An exoskeleton's thigh is set to its wearer by sliding two parallel rails, fixed to the knee, in and out of a housing. This is the front one. Heights are from its foot.

- Foot: a knee-clamp socket 22.1 × 24.1 mm, 24 deep, with corner radii of 5.1 on the outer side and 2.6 on the inner. An M4 screw crosses the 24 mm way at 14 mm, and a set screw presses on the outer side there.
- Housing channel: 22.2 × 24.04 mm. At the longest setting it spans 179 to 219 mm; as much rail as possible must stay in it.
- At the shortest setting, 120 mm further in, the tip must clear a round wall of 80 mm radius. Its axis is 283 mm up and 27 mm to the inner side.
- A 4 mm pin at 195 mm, across the 24 mm way, ends the travel in the housing's slot.
- Load: 18 Nm, half the knee's peak, bending it fore and aft, or 21 Nm sideways from a knock at the sole.
- 80 a year; it should be light.

Length is the hard part: the long setting wants more rail, the short one runs it into the round wall. At 211 mm with the tip cut at 20°, the end follows that wall with 0.7 mm to spare at the closest. At the longest setting 32 mm stays in the channel on the outer edge and 24 mm on the inner.

The bar is 7075, milled to 22 × 24 mm for a sliding fit. Chamfers of 5 and 2.5 mm clear the socket's rounded corners.

Bending is mild: 18,000 / 1,125 mm³ = 16 MPa fore and aft, and 21,000 / 1,400 mm³ = 15 MPa sideways. So the bar is bored out, 18 mm from the tip over 182 mm, which leaves 2 mm at the thinnest. The foot is bored only 16 mm and keeps 3 mm where the clamp's screws press.

A 4.5 mm hole at the foot passes the cross screw, and a reamed hole holds the stop pin by its press fit.

The model, in CadQuery:

```python
"""Thigh front rail."""

from math import radians, tan
import cadquery as cq

rail_w = 22
rail_t = 24
rail_edge = 5
rail_length = 211
rail_mitre = 20
rail_bore = (18, 182, 16)  # diameter and depth from the tip, diameter from the foot
socket = 24
pin = 16  # the stop pin, under the rail's tip
RAIL_INNER_EDGE = 2.5
CROSS_SCREW = 10
CLEAR = {2: 2.4, 3: 3.4, 4: 4.5, 5: 5.5}
JIG_POINT = 118


def rail_section():
    """Across the rail: +X is its outer edge."""
    w, t, big, small = rail_w / 2, rail_t / 2, rail_edge, RAIL_INNER_EDGE
    half = [(-w, t - small), (-w + small, t), (w - big, t), (w, t - big)]
    return half + [(x, -z) for x, z in half[::-1]]


def rail_bores():
    """The rail stands on Y = 0."""
    d, depth, foot = rail_bore
    shoulder = rail_length - depth
    step = (d - foot) / 2 / tan(radians(JIG_POINT / 2))
    bore = (
        cq.Workplane("XY")
        .polyline([
            (0, -1), (foot / 2, -1), (foot / 2, shoulder - step),
            (d / 2, shoulder), (d / 2, rail_length + 1), (0, rail_length + 1),
        ])
        .close()
        .revolve(360, (0, 0, 0), (0, 1, 0))
    )
    screw_hole = cq.Workplane("XY").center(0, socket - CROSS_SCREW).circle(CLEAR[4] / 2).extrude(rail_t, both=True)
    pin_hole = cq.Workplane("XY").center(0, rail_length - pin).circle(3.98 / 2).extrude(rail_t, both=True)
    return bore, screw_hole, pin_hole


rail = cq.Workplane("XZ").polyline(rail_section()).close().extrude(-rail_length)

# the tip follows the barrel
mitre = (
    cq.Workplane("XY")
    .moveTo(rail_w / 2, rail_length)
    .line(-2 * rail_w, -2 * rail_w * tan(radians(rail_mitre)))
    .lineTo(-1.5 * rail_w, rail_length + 1)
    .lineTo(rail_w / 2, rail_length + 1)
    .close()
    .extrude(rail_t, both=True)
)
rail = rail.cut(mitre)

for bore in rail_bores():
    rail = rail.cut(bore)

result = rail
```
